The palm side of a toy robot's hand, with the thumb and the wrist's pivot. Datum: wrist centre; x toward the fingertips, in mm.

- Forearm: a hard 7.0 spherical socket with a 5.5 throat, made for a 4.4 stem that tilts 10°. The cuff ends at x 3.5 and is 13.9 wide inside.
- Friction ring: 6.3 bore, stretched over the pivot before the forearm closes.
- Finger half: the other side of the palm, 12.4 across, from x 3.7 to 9.7. It meets this part on the plane through the axis and has a recess 5.3 across, up to x 4.35, round the root of the pivot. With y pointing into the finger half, its peg hole is 1.9 across and 2.8 deep at x 6.7, z -3.5. Its screw hole is at x 6.8, z 0, and the head of the 1.7 x 6 screw seats at y 2.4.
- Loads: 0.5 N on the hand in use, a 90 N pull, and falls onto the thumb.
- Needed: 400,000 a year, left and right alike.

A thumb 3 mm thick that lands on a hard floor should bend and spring back, so the half is moulded in tough, half-rigid PVC.

The wrist's ball is part of this half and whole, not split, because a seam would run through the stem. It is 6.8 mm, 0.1 mm clear all round in its socket, and can't pass the 5.5 mm throat. The 4.4 mm stem sees 90 N / 15.2 mm² = 5.9 MPa. It flares to 5.2 mm where it enters the palm and fills the other half's recess. But only half of this root is joined to the palm: 10.6 mm², with its centre 1.1 mm off the line of the pull and a section modulus of 4.6 mm³. Alone it would see 90 / 10.6 + 90 × 1.1 / 4.6 = 30 MPa, and half-rigid PVC bears some 15 to 25. So the root is cemented into the finger half's recess with a solvent cement for PVC, over its round side and its end, about 17 mm². Then both halves take the pull, and its line runs through the middle of the root, which sees 90 N / 21.2 mm² = 4.2 MPa. The cement carries 45 N / 17 mm² = 2.6 MPa, and such a cement holds some 6 MPa after three days. A thin coat, put in the recess, keeps it off the ball, and the screw holds the halves while it dries. PVC is softer than the socket, and the cement's hold varies, so the pull-out has to be tested.

A 1.8 mm peg locates the finger half, and one 1.7 mm screw bites in a 1.36 mm pilot. The ball and the palm are cored against sinking. A small flat on the ball's pole takes the gate, where its scar rubs on nothing.

The model, in CadQuery:

```python
"""Thumb half."""

import math
import cadquery as cq

DRAFT = 1.0  # on ribs, posts and steps of the mouldings
GATE_FLAT = 0.3  # on a ball's pole, so that the gate's scar rubs on nothing
FAR = 60
SMALL_BALL, SMALL_STEM, SMALL_CORE = 6.8, 4.4, 5.2
PEG_D = 1.8
PEG_L = 2.4
HAND_R, HAND_BACK, HAND_PALM, PALM_SLANT = 6.2, 3.7, 9.7, 1.5
HAND_SCREW_D = 1.7
HAND_SCREW_L = 6
HAND_SCREW_AT = (6.8, 0)
HAND_SEAT = 2.4
HAND_PEG_AT, HAND_CORE_AT = (6.7, -3.5), (6.8, 3.1)
HAND_STEM = [(0, 1), (SMALL_STEM / 2, 1), (SMALL_STEM / 2, 2.9), (2.6, 3.4), (2.6, 4.3), (0, 4.3)]  # it flares into the hand's base, and is cemented into the finger half's recess
DIGIT_PATH = [(5.5, 4.9), (10, 4.9), (15.3, 6.0), (19.1, 5.3)]  # along the hand, out from its axis


def tan(degrees):
    return math.tan(math.radians(degrees))


def turned(profile, plane):
    """A profile of (radius, height), revolved about the plane's normal."""
    section = cq.Plane(plane.origin, plane.xDir, plane.yDir * -1)
    return cq.Workplane(section).polyline(profile).close().revolve(360, (0, 0, 0), (0, 1, 0))


def pin(plane, d, start, end, draft=DRAFT):
    """A round pin on the plane's normal, d across at start; it narrows toward end by the draft."""
    return turned([(0, start), (d / 2, start), (d / 2 - abs(end - start) * tan(draft), end), (0, end)], plane)


def along_x(y=0.0, z=0.0, x=0.0):
    return cq.Plane((x, y, z), (0, 1, 0), (1, 0, 0))


def along_y(x=0.0, z=0.0, y=0.0):
    return cq.Plane((x, y, z), (0, 0, 1), (0, 1, 0))


def ball_cores(d, at):
    """Two blind holes along y, which keep a thick ball from sinking.."""
    return [pin(along_y(at[0], at[2]), 0.38 * d, way * 0.6, way * d, -DRAFT) for way in (1, -1)]


def gated_ball(d, plane):
    """A ball with a flat for the gate, opposite the plane's normal."""
    return cq.Workplane(plane).sphere(d / 2).intersect(pin(plane, 2 * d, GATE_FLAT - d / 2, d, 0))


def pilot(plane, top, depth, d):
    return turned([(0, top + 1), (d / 2 + 0.25, top + 1), (d / 2 + 0.25, top), (d / 2, top - 0.3), (d / 2 - 0.06, top - depth), (0, top - depth)], plane)


def peg(x, z, way):
    r = PEG_D / 2
    return turned([(0, -0.5 * way), (r, -0.5 * way), (r, (PEG_L - 0.3) * way), (r - 0.25, PEG_L * way), (0, PEG_L * way)], along_y(x, z))


def digit(angle):
    """A finger or thumb with its knuckles, at that angle round the hand from +y."""
    root, base, knuckle, tip = (cq.Vector(x, r, 0) for x, r in DIGIT_PATH)
    near, far = cq.Plane(base, (0, 0, 1), knuckle - base), cq.Plane(knuckle, (0, 0, 1), tip - knuckle)
    a, b = (knuckle - base).Length, (tip - knuckle).Length
    return (
        turned([(0, -0.2), (1.4, 0), (1.7, 0.5), (1.7, 4.7), (1.3, 5.3), (0, 5.4)], along_x(root.y, 0, root.x))
        .union(turned([(0, 0), (1.2, 0), (1.2, 1.5), (1.45, 1.7), (1.45, a - 1.2), (1.2, a - 1.0), (1.2, a), (0, a)], near))
        .union(turned([(0, -0.75), (1.3, -0.7), (1.55, -0.4), (1.55, 1.2), (1.25, 1.4), (1.25, 1.7), (1.4, 1.85), (1.35, b - 0.6), (1.1, b - 0.4), (0, b - 0.4)], far))
        .union(cq.Workplane(far).workplane(offset=b).sphere(1.2))
        .union(cq.Workplane(far).workplane(offset=-0.55).center(0, -1.0).rect(2.0, 2.0).extrude(1.6))
        .union(cq.Workplane(near).workplane(offset=2.0).center(0, -0.875).rect(1.7, 1.75).extrude(a - 3.5))
        .rotate((0, 0, 0), (1, 0, 0), angle)
    )


def hand_base(side):
    """Half of the hand's round base, about the wrist's centre."""
    room = (
        cq.Workplane("XY")
        .polyline([(0, 0), (HAND_PALM, 0), (HAND_PALM + side * FAR * tan(PALM_SLANT), side * FAR), (0, side * FAR)])
        .close()
        .extrude(FAR, both=True)
    )
    return turned([(0, HAND_BACK - 0.3), (HAND_R - 0.5, HAND_BACK), (HAND_R, HAND_BACK + 0.5), (HAND_R, HAND_PALM + 2), (0, HAND_PALM + 2)], along_x()).intersect(room)


half = hand_base(-1).union(digit(180))
# The wrist's ball, a peg and the screw's pilot
half = (
    half.union(gated_ball(SMALL_BALL, along_x()))
    .union(turned(HAND_STEM, along_x()))
    .union(peg(*HAND_PEG_AT, 1))
    .cut(pilot(along_y(*HAND_SCREW_AT), 0, HAND_SCREW_L - HAND_SEAT + 0.6, 0.8 * HAND_SCREW_D))
    .cut(pin(along_y(*HAND_CORE_AT), 2.2, 0, -3))
)
for core in ball_cores(SMALL_CORE, (-0.5, 0, 0)):
    half = half.cut(core)

result = half
```
